When a battery is pushed into its bay on our drone, something fixed has to stop it at the far end. The bay's floor is a flat 3 mm tray, which ends 15 mm behind the pack's end face. The pack weighs 4 kg, is 132 mm wide and rests 3 mm above the tray on foam. Its lower edges are rounded to 4 mm and its wrap is soft, so a foam pad 90 mm wide, 12 mm high and 2 mm thick goes between the stop and the pack.

Allow for 120 N along the tray in a hard landing. 200 a year, used in dust and dew.

The stop needs a flat face for the pad and a foot that fits on what is left of the tray. After the 2 mm pad, 13 mm remain, so the foot is 13 mm long and ends flush with the tray's edge. The wall is 90 mm wide to match the pad, and 16 mm high: the pad then sits from 4 to 16 mm above the tray, over the bend, with most of its height against the flat part of the pack's end.

I laser-cut it from 1.52 mm 5052-H32 and make one bend. If all 120 N press at the top edge, the moment at the foot is 120 × 16 = 1.9 N m. Over a 90 mm width that gives about 55 MPa, well under the sheet's yield near 190 MPa.

Three 3.4 mm holes, 36 mm apart and 8 mm from the wall's face, spread the load over the tray. Tumbling rounds the edges, and anodising takes care of the dew.

CAD program (CadQuery, mm):

```python
"""Battery backstop."""

import cadquery as cq

M3_CLEAR = 3.4
SHEET = 1.52  # thickness
SHEET_BEND = 1.6  # inside radius
STOP_W = 90
STOP_H = 16
BACKSTOP_FOOT, BACKSTOP_SCREWS, BACKSTOP_SCREW_AT = 13, (-36, 0, 36), 8  # foot's length; holes along the wall, and their distance from its face


def angle_section(foot, high):
    """Bent sheet in the yz plane: the heel at the origin, a foot along +y and a leg up z."""
    bend = SHEET_BEND + SHEET
    return (
        cq.Workplane("YZ")
        .moveTo(bend, 0)
        .lineTo(foot, 0)
        .lineTo(foot, SHEET)
        .lineTo(bend, SHEET)
        .tangentArcPoint((SHEET, bend), relative=False)
        .lineTo(SHEET, high)
        .lineTo(0, high)
        .lineTo(0, bend)
        .tangentArcPoint((bend, 0), relative=False)
        .close()
    )


stop = angle_section(BACKSTOP_FOOT, STOP_H).extrude(STOP_W / 2, both=True)
holes = (
    cq.Workplane("XY")
    .pushPoints([(x, BACKSTOP_SCREW_AT) for x in BACKSTOP_SCREWS])
    .circle(M3_CLEAR / 2)
    .extrude(SHEET)
)

result = stop.cut(holes)
```
